Base of an 8 kg robotic mower's body: carries every unit, keeps splashes out. Datum: x forward from rear axle, y from middle, z from lawn.

- Two wheel drives: axis x 0, z 101; flange at y ±111; 50 mm round body with corner lugs behind it; screws at ±32, ±18 from the axis; 6 N m.
- Battery, 76 × 48 × 116 mm, upright at x 18, inserted from below; base at z 45.
- Cutting unit: axis x 172, 99 mm across; rests at z 117, rises 15 mm, then stops from below at z 90. Its bracket: z 104, x 258 and 280, y ±33.
- Caster: 8 mm stem at x 330; 10 mm bushes, z 90 to 118.
- Bumper arms: ends at x 295, y ±50; 130 N rearward together.
- Lid: presses a 4 mm sealing cord down to z 134; cord runs x −62 to 352, up to 224 mm wide.
- Boards at z 101 and 126.
- 100,000 a year.

One piece has to locate drives, cutter and caster to each other, so I mould it in glass-filled polypropylene with 4 mm walls, which stays stiff and doesn't mind water.

The underside is at z 44 behind x 71, where battery and drives need depth, and at z 90 ahead of it, over the cutter and caster. A round tower with a 103 mm bore rises to z 117, and the cutting unit rests on its top. Nine ribs spread from its foot across the floor.

Each drive enters a 50.5 mm square port, cored by a side slide. Its four bosses are 36.7 mm from the axis, so 6 N m puts 41 N on each screw. A lug behind each bumper arm takes 65 N directly, not through screws.

The rim carries a 5 mm groove with its floor at z 131, so the cord is squeezed from 4 to 3 mm.

CAD program (FreeCAD, mm):

```python
"""Tub."""

import math
import FreeCAD as App
import Part
from FreeCAD import Vector

WALL = 3
DRAFT = 0.75
BOSS = 8
PILOT = 3.1
CLEAR = 4.5
SMALL_BOSS = 6
SMALL_PILOT = 2.3
AXLE_Z = 101
DISC_X = 172
CUT_HEIGHT = 40  # as set
CUT_HEIGHTS = (20, 30, 40, 50)
CASTER_X = 330
SHELL_SCREWS = [(131, 147, 124), (268, 152, 112)]
BUMPER_FOOT = 50
BUMPER_Y, BUMPER_SCREWS_X = 50, (333, 303)
BUMPER_SCREWS = [(x, BUMPER_Y) for x in BUMPER_SCREWS_X]
ARM_W = 25
ARM_Z = (70, 89.5)
ARM_END = 295
ARM_KNEE = 360
SEAL_HALF = [(352, 58, 35), (282, 112, 45), (114, 112, 14), (96, 104, 24), (-62, 104, 18)]  # middle of the seal
RIM_Z = 136
GROOVE_Z = 131
GROOVE_W = 5
CHANNEL_W = 9
TUB_WALL, TUB_DRAFT, TUB_Z, FLOOR_Z, STEP_X = 4, 1.5, 44, 90, 71
REAR_SCREWS = [(52, 114, 90), (-52, 114, 90), (-72, 75, 180)]  # x, y and the way the ear points
FRONT_SCREWS = [(149, 122, 90), (213, 122, 90), (323, 93, 52), (362, 26, 0)]
DRIVE_Y = 111
LEAD_IN = 0.3
DRIVE_SCREWS = [(32, 18), (-32, 18)]
PORT = 50.5
COLLAR = 3.2
GASKET_GAP = 1.2
SKID = [(103, -0.5), (107.5, 7)]
LEAD = 120
TOWER_BORE, TOWER_R, TOWER_TOP = 51.6, 54.5, 117  # the drum passes it with 1 mm of air or more
BRACKET_Z = 104
BRACKET_Y = 33
BRACKET_SCREWS_X = (86, 108)
PEG_D = 3.6
STEM_D = 8
BUSH_Z = (FLOOR_Z, 118)
CASTER_SPRING = (19.8, 1, 14)
BOOT_R = 12
BOOT_SEAT = 106
PACK, PACK_X, PACK_Z, PACK_BODY = (76, 48, 116), 18, 45, 39  # slide-on tool pack
RAIL_W = 50
RAIL_NECK = 42
RAIL_TOP = 137
PORCH, PORCH_Z = (58, 80), 68  # finger room on both sides of the pack
BOX_SCREWS, BOX_EAR_Z, DOOR_SCREWS = [(-31, 14), (33, 48)], 56, [(-12, 52), (48, 52)]
MAIN_Z, MAIN_SCREWS = 101, [(77, 90), (171, 91), (77, 28)]
COIL_Z = 126
COIL_SCREWS = [(296, 34)]
VENT, VENT_D = (250, 70), 16  # the floating deck pumps its air through this breather
FORKS = [(228, -94, 112, 2, 2.2), (198, -94, 118, 2, 2.2), (190, 80, 134, 1, 4)]  # they grip the leads: x, y, z, strands and their diameter


def tan(degrees):
    return math.tan(math.radians(degrees))


def rect(x0, x1, y0, y1, r=0):
    return [(x0, y0, r), (x1, y0, r), (x1, y1, r), (x0, y1, r)]


def pad(x, y, length, width, r=0):
    return rect(x - length / 2, x + length / 2, y - width / 2, y + width / 2, r)


def both(half):
    """The corners of a plan that is symmetric about the middle line, from those of its left side."""
    return [*half, *((x, -y, r) for x, y, r in reversed(half))]


def pairs(places):
    return [(x, side * y) for x, y, *_ in places for side in (-1, 1)]


def outline(corners, grow=0.0, z=0.0):
    """A polygon of corners (x, y, radius), anticlockwise, offset outward by grow."""
    points, bends, edges = [Vector(x, y, z) for x, y, _ in corners], [], []
    for k, point in enumerate(points):
        a = (point - points[k - 1]).normalize()
        b = (points[(k + 1) % len(points)] - point).normalize()
        turn = math.atan2(a.cross(b).z, a.dot(b))
        corner = point + Vector(a.y + b.y, -a.x - b.x, 0) * (grow / (1 + a.dot(b)))
        radius = corners[k][2] and max(corners[k][2] + grow * math.copysign(1, turn), 0.3)
        reach = radius * math.tan(abs(turn) / 2)
        middle = corner + (b - a).normalize() * (radius / math.cos(turn / 2) - radius)
        bends.append((corner - a * reach, middle, corner + b * reach))
    for (start, middle, end), (following, _, _) in zip(bends, bends[1:] + bends[:1]):
        if (end - start).Length > 1e-6:
            edges.append(Part.Arc(start, middle, end).toShape())
        if (following - end).Length > 1e-6:
            edges.append(Part.LineSegment(end, following).toShape())
    return Part.Wire(edges)


def prism(corners, z0, z1, draft=DRAFT, grow=0.0):
    """The outline at z0, drawn to z1 and narrowing by the draft."""
    return Part.makeLoft([outline(corners, grow, z0), outline(corners, grow - abs(z1 - z0) * tan(draft), z1)], True, True)


def post(x, y, d, z0, z1, draft=0.5):
    """A round post or core pin of diameter d at z0, narrowing toward z1."""
    height, base, way = abs(z1 - z0), Vector(x, y, z0), Vector(0, 0, math.copysign(1, z1 - z0))
    if draft:
        return Part.makeCone(d / 2, d / 2 - height * tan(draft), height, base, way)
    return Part.makeCylinder(d / 2, height, base, way)


def turned(profile):
    """A body of revolution about z from corners (r, z)."""
    points = [Vector(r, 0, z) for r, z in profile]
    return Part.Face(Part.makePolygon(points + points[:1])).revolve(Vector(0, 0, 0), Vector(0, 0, 1), 360)


def pilot(x, y, z0, z1, d=PILOT):
    """The cored hole of a screw boss, with a lead-in at its mouth z0."""
    way, foot = math.copysign(1, z1 - z0), d / 2 - abs(z1 - z0) * tan(0.5)
    profile = [(0, z0 - way), (d / 2 + 0.4, z0 - way), (d / 2 + 0.4, z0), (d / 2, z0 + 0.4 * way), (foot, z1), (0, z1)]
    return turned(profile).translated(Vector(x, y, 0))


def placed(shape, x, y, angle):
    """Turned about z, then moved to x and y."""
    return shape.rotated(Vector(0, 0, 0), Vector(0, 0, 1), angle).translated(Vector(x, y, 0))


def across(shape, x):
    """A feature of one side that is symmetric about x, and its twin on the other."""
    return [shape, placed(shape, 2 * x, 0, 180)]


RIGHT = App.Placement(Vector(0, 0, 0), App.Rotation(Vector(1, 0, 0), 90)).toMatrix()  # sketches in x and z, drawn out to the mower's right
FRONT = App.Placement(Vector(0, 0, 0), App.Rotation(Vector(1, 1, 1), 120)).toMatrix()  # sketches in y and z, drawn out forward
SHELL_SEATS = [(x, side * y, z) for x, y, z in SHELL_SCREWS for side in (-1, 1)]


def bumper_arm(y):
    """It narrows toward its end under the tub, and deepens into a gusset at the panel."""
    low, high = ARM_Z
    under = [(ARM_END - 1, 0, 0), (402, 0, 0), (402, BUMPER_FOOT, 0), (ARM_KNEE, low - 0.7, 0), (ARM_END - 1, low, 0)]
    arm = prism(rect(y - ARM_W / 2, y + ARM_W / 2, BUMPER_FOOT, high, 2), 400, ARM_END, 0.5).transformed(FRONT)
    return arm.cut(prism(under, -100, 100, 0).transformed(RIGHT))


SEAL_LINE = both(SEAL_HALF)


def round_bore(d, z0, z1):
    """With a lead-in at both ends."""
    r = d / 2
    return turned([(0, z0), (r + LEAD_IN, z0), (r, z0 + LEAD_IN), (r, z1 - LEAD_IN), (r + LEAD_IN, z1), (0, z1)])


def tub_body(inset):
    """Deep at the rear for drives and battery, shallow over the cutting unit and the caster."""
    low, high, front = TUB_Z + inset, FLOOR_Z + inset, STEP_X - inset
    side = [(-100, low, 0), (front - (high - low) * tan(TUB_DRAFT), low, 7 - inset), (front, high, 3 + inset), (400, high, 0), (400, 200, 0), (-100, 200, 0)]
    body = prism(SEAL_LINE, RIM_Z + inset, 30, TUB_DRAFT, -1.2 - inset).common(prism(side, -150, 150, 0).transformed(RIGHT)).Solids[0]
    underside = [f for f in body.Faces if all(v.Z < high + 0.1 for v in f.Vertexes)]
    rim = [e for f in underside for e in f.Edges if sum(any(e.isSame(other) for other in g.Edges) for g in underside) == 1]
    return body.makeFillet(5 - inset, rim)


def band(half, z0, z1, draft):
    """A wall of that half width along the seal, narrowing from z0 toward z1."""
    return prism(SEAL_LINE, z0, z1, draft, half).cut(prism(SEAL_LINE, z0, z1, -draft, -half))


def drive_place(side):
    """Of the left (1) or right (-1) drive: z along the axle, outward."""
    return App.Placement(Vector(0, side * DRIVE_Y, AXLE_Z), App.Rotation(Vector(1, 0, 0), -90 * side)).toMatrix()


def port():
    return prism(pad(0, 0, PORT, PORT, 9), -14, 1, -0.5)


def tray(x, y, seat, inset):
    """A bracket that steps down outside the rim and carries a boss of the shell."""
    near = SEAL_HALF[1][1] + (CHANNEL_W / 2 + 0.6 if inset else -4)
    return prism(rect(x - 9 + inset, x + 9 - inset, near, y + 9 - inset, 1), seat - WALL + inset, GROOVE_Z - 2 + inset, -DRAFT)


def over_tray(x, y, seat):
    """The bracket's sides fall toward its tip."""
    near, top = SEAL_HALF[1][1], GROOVE_Z - 2
    profile = [(near, top, 0), (135, top, 0), (y + 10, seat + 2, 0), (y + 12, seat + 2, 0), (y + 12, RIM_Z + 1, 0), (near, RIM_Z + 1, 0)]
    return prism(profile, x - 9.6, x + 9.6, 0).transformed(FRONT)


def battery_room(z0):
    """The pack's chamber, the T-slot that its rails run in, and the porch where a hand takes hold of it."""
    back, rail = PACK[1] / 2 - PACK_BODY, -PACK[1] / 2
    chamber = prism(rect(PACK_X - PACK[0] / 2, PACK_X + PACK[0] / 2, back, PACK[1] / 2, 4), PACK_Z + PACK[2] + 0.5, z0, -0.5, 0.3)
    neck = prism(rect(PACK_X - RAIL_NECK / 2, PACK_X + RAIL_NECK / 2, rail + 1, back + 3), RAIL_TOP, z0, -0.5, 0.3)
    porch = prism(pad(PACK_X, 0, *PORCH, 4), PORCH_Z, z0, -0.5, 0.3)
    rails = prism(rect(PACK_X - RAIL_W / 2, PACK_X + RAIL_W / 2, rail, rail + 5, 1), RAIL_TOP, z0, -0.5, 0.3)
    return chamber.fuse([neck, porch, rails])


def fork(x, y, z, strands, d):
    """A cross-shaped post with a slot that a lead is pressed into."""
    floor, width = FLOOR_Z + TUB_WALL - 1, strands * d
    stem = prism(pad(x, y, 2, width + 5), z + 4, floor, -0.5).fuse(prism(pad(x, y, 9, 2), z - d / 2 - 3, floor, -0.5))
    return stem.cut(prism(pad(x, y, 4, width), z - d / 2 - 0.2, z + 5, -0.5))


BRACKET_SCREWS = pairs([(x, BRACKET_Y) for x in BRACKET_SCREWS_X])
BRACKET_PEGS = pairs([(sum(BRACKET_SCREWS_X) / 2, BRACKET_Y)])
SPRING_SEAT = BUSH_Z[0] - 1 + CASTER_SPRING[2]


def height_angle(height):
    return (height - CUT_HEIGHT) * 360 / LEAD


def make_tub():
    low, high = TUB_Z + TUB_WALL, FLOOR_Z + TUB_WALL
    tub = tub_body(0)
    tub = tub.fuse(band(CHANNEL_W / 2, RIM_Z, GROOVE_Z - 2.5, DRAFT)).removeSplitter()
    ear = prism(rect(-9, 5.5, -5.5, 5.5, 5), RIM_Z, RIM_Z - WALL)
    tub = tub.fuse([placed(ear, x, side * y, side * way) for x, y, way in REAR_SCREWS + FRONT_SCREWS for side in (-1, 1)]).removeSplitter()
    for x, y, seat in SHELL_SCREWS:
        under = prism(rect(x - 6.5, x + 6.5, 100, SEAL_HALF[1][1] + 2.2), seat - 4, GROOVE_Z - 2.6)
        bracket = tray(x, y, seat, 0).cut(tray(x, y, seat, WALL)).cut(over_tray(x, y, seat)).cut(under)
        tub = tub.fuse(across(bracket, x)).removeSplitter()
    for side in (-1, 1):  # collar and bosses for the drive
        seat = prism(pad(0, 0, PORT + 2 * COLLAR, PORT + 2 * COLLAR, 9 + COLLAR), -GASKET_GAP, -12, -0.5, 0.1)
        seat = seat.fuse([post(x, y, BOSS, 0, -12, -0.5) for x, y in pairs(DRIVE_SCREWS)])
        tub = tub.fuse(seat.transformed(drive_place(side))).removeSplitter()
    for y in (-BUMPER_Y, BUMPER_Y):  # pads for the bumper's arms, and a lug behind each that takes the blow
        pads = [post(x, y, 14, FLOOR_Z + 1, FLOOR_Z - WALL).cut(bumper_arm(y)) for x in BUMPER_SCREWS_X]
        lug = prism(rect(ARM_END - WALL, ARM_END, y - ARM_W / 2, y + ARM_W / 2), FLOOR_Z + 1, FLOOR_Z - 7)
        tub = tub.fuse([*pads, lug]).removeSplitter()

    # What stands inside
    rib = prism(rect(TOWER_R - 1, 135, -1.1, 1.1), high - 1, high + 3.5)
    standing = [post(DISC_X, 0, 2 * TOWER_R, TOWER_TOP, FLOOR_Z + 1, -0.5),
                *(placed(rib, DISC_X, 0, a) for a in (0, 25, -25, 55, -55, 90, -90, 125, -125)),
                post(CASTER_X, 0, 16, BUSH_Z[1], high, -0.5), *(fork(*place) for place in FORKS),
                post(CASTER_X, 0, 2 * BOOT_R, BOOT_SEAT, high - 1, -0.5),
                *(post(DISC_X + x, y, BOSS, BRACKET_Z, high - 1, -0.5) for x, y in BRACKET_SCREWS),
                *(post(DISC_X + x, y, PEG_D, BRACKET_Z + WALL, high - 1, -0.5) for x, y in BRACKET_PEGS),
                *(post(DISC_X + x, y, PEG_D, BRACKET_Z + WALL, BRACKET_Z + WALL + 1, 30) for x, y in BRACKET_PEGS),
                *(post(x, y, SMALL_BOSS, MAIN_Z, high - 1, -0.5) for x, y in pairs(MAIN_SCREWS)),
                *(prism(pad(42, side * 96, 2, 20), MAIN_Z, low - 1, -0.5) for side in (-1, 1)),
                *(prism(pad(-42, side * 69, 2.2, 76), low + 12, low - 1, -0.5) for side in (-1, 1)),
                *(post(x, y, SMALL_BOSS + 1, COIL_Z, high - 1, -0.5) for x, y in pairs(COIL_SCREWS)),
                *(post(x, y, SMALL_BOSS, BOX_EAR_Z, low - 1, -0.5) for x, y in pairs(BOX_SCREWS)),
                *(post(x, y, BOSS, low + 10, low - 1, -0.5) for x, y in pairs(DOOR_SCREWS)),
                *(post(x, y, BOSS, high + 11, high - 1, -0.5) for x, y in pairs(BUMPER_SCREWS))]
    tub = tub.cut(tub_body(TUB_WALL).cut(standing)).removeSplitter()
    tub = tub.cut(band(GROOVE_W / 2, RIM_Z + 0.5, GROOVE_Z, DRAFT)).removeSplitter()
    tub = tub.cut(post(DISC_X, 0, 2 * TOWER_BORE, FLOOR_Z - 0.5, TOWER_TOP + 0.5, -0.5)).removeSplitter()
    coil = CASTER_SPRING[0] - CASTER_SPRING[1]
    pocket = post(CASTER_X, 0, coil + 2.2, FLOOR_Z - 1, SPRING_SEAT).cut(post(CASTER_X, 0, coil - 2.2, FLOOR_Z - 1, SPRING_SEAT, -0.5))
    tub = tub.cut(pocket).removeSplitter()  # the caster spring's pocket
    mouth = battery_room(TUB_Z - 1).common(Part.makeBox(1200, 1200, low + 1, Vector(-600, -600, 0)))
    tub = tub.cut([round_bore(STEM_D + 2, *BUSH_Z).translated(Vector(CASTER_X, 0, 0)),
                   *(port().transformed(drive_place(side)) for side in (-1, 1)),
                   mouth,
                   post(*VENT, VENT_D, FLOOR_Z - 1, high + 1, 0)]).removeSplitter()
    tick = prism(rect(SKID[1][0] + 1, SKID[1][0] + 9, -0.8, 0.8), FLOOR_Z - 1, FLOOR_Z + 0.5, 5)
    holes = [*(post(x, y, CLEAR, RIM_Z - WALL - 1, RIM_Z + 1) for x, y in pairs(REAR_SCREWS + FRONT_SCREWS)),
             *(post(x, y, CLEAR, z - WALL - 1, z + 1) for x, y, z in SHELL_SEATS),
             *(pilot(x, y, 0, -10).transformed(drive_place(side)) for x, y in pairs(DRIVE_SCREWS) for side in (-1, 1)),
             *(pilot(x, y, MAIN_Z, MAIN_Z - 9, SMALL_PILOT) for x, y in pairs(MAIN_SCREWS)),
             *(pilot(x, y, COIL_Z, COIL_Z - 10, SMALL_PILOT) for x, y in pairs(COIL_SCREWS)),
             *(post(x, y, 3.6, FLOOR_Z - 1, COIL_Z - 12) for x, y in pairs(COIL_SCREWS)),
             *(pilot(x, y, BOX_EAR_Z, BOX_EAR_Z - 9, SMALL_PILOT) for x, y in pairs(BOX_SCREWS)),
             *(pilot(x, y, TUB_Z, TUB_Z + 11) for x, y in pairs(DOOR_SCREWS)),
             *(pilot(x, y, FLOOR_Z - 1.4, FLOOR_Z + 12) for x, y in pairs(BUMPER_SCREWS)),
             *(pilot(DISC_X + x, y, BRACKET_Z, BRACKET_Z - 11) for x, y in BRACKET_SCREWS),
             *(placed(tick, DISC_X, 0, height_angle(h)) for h in CUT_HEIGHTS)]  # ticks of the four heights
    return tub.cut(holes).removeSplitter()


result = make_tub()
Part.show(result)
```
